Two uprights carry the tilting chute of a drum lifter. They need a tie near the top, which also carries the switch that ends the chute's travel.

- Uprights: their flat rear faces lie in one plane, from 285 to 341 mm each side of the machine's middle. Their outer sides are at 355 mm.
- Switch: it sits on a flat face that looks up and rearwards at 45 degrees. Its two M5 screws are 100 and 120 mm from the middle, both to the left as seen from the rear, on a line 29 mm behind the uprights' rear faces and 1,380 mm above the floor. Its body covers 20 mm of the slope below that line and 30 mm above it.
- Load: 450 N sideways at the pivot, 1,422 mm up. The next tie between the uprights is 860 mm lower.
- Quantity: 200 a year.

The switch wants a face at 45 degrees, and an angle section set with its heel to the rear gives one without a bracket. Both of its edges then lie against the uprights' rear faces, ready for welding.

The switch's body needs 50 mm of slope, so I take a 60 × 60 × 6 mm angle in S235. The screw line falls 25 mm from the heel. The two M5 holes are tapped straight through the 6 mm leg, which gives seven turns and needs no nuts.

Strength is no issue. The sideways load puts 225 N on each upright, 60 mm above the tie. With the uprights bending about a point halfway down to the next tie, the lever is 60 + 430 = 490 mm, or 225 × 490 = 110 N·m at each end of the tie. With a section modulus of about 8.7 cm³, that is 13 MPa.

The angle is sawn 700 mm long, so each end stops 5 mm inside the upright's outer side.

The model, in FreeCAD:

```python
"""Top tie.

The origin is on the heel at mid-length, 47 mm behind the uprights' rear faces and 1,362 mm above the floor.
As fitted, X runs up the switch's leg, Y down the other leg, and Z to the left as seen from the rear.
"""

import FreeCAD as App
import Part
from FreeCAD import Vector

SIDES = (-1, 1)  # near, far
PLATE = 6
TIE_LEG = 60
TIE_L = 700
SWITCH_Y = 110
SWITCH_SCREWS = (25, 20)
SWITCH_HOLES = [(SWITCH_SCREWS[0], SWITCH_Y + s * SWITCH_SCREWS[1] / 2) for s in SIDES]

profile = Part.makePolygon(
    [
        Vector(x, y, -TIE_L / 2)
        for x, y in [
            (0, 0),
            (TIE_LEG, 0),
            (TIE_LEG, PLATE),
            (PLATE, PLATE),
            (PLATE, TIE_LEG),
            (0, TIE_LEG),
            (0, 0),
        ]
    ]
)
tie = Part.Face(profile).extrude(Vector(0, 0, TIE_L))

for x, z in SWITCH_HOLES:
    tie = tie.cut(Part.makeCylinder(5 / 2, PLATE, Vector(x, 0, z), Vector(0, 1, 0)))  # M5

result = tie
Part.show(result)
```
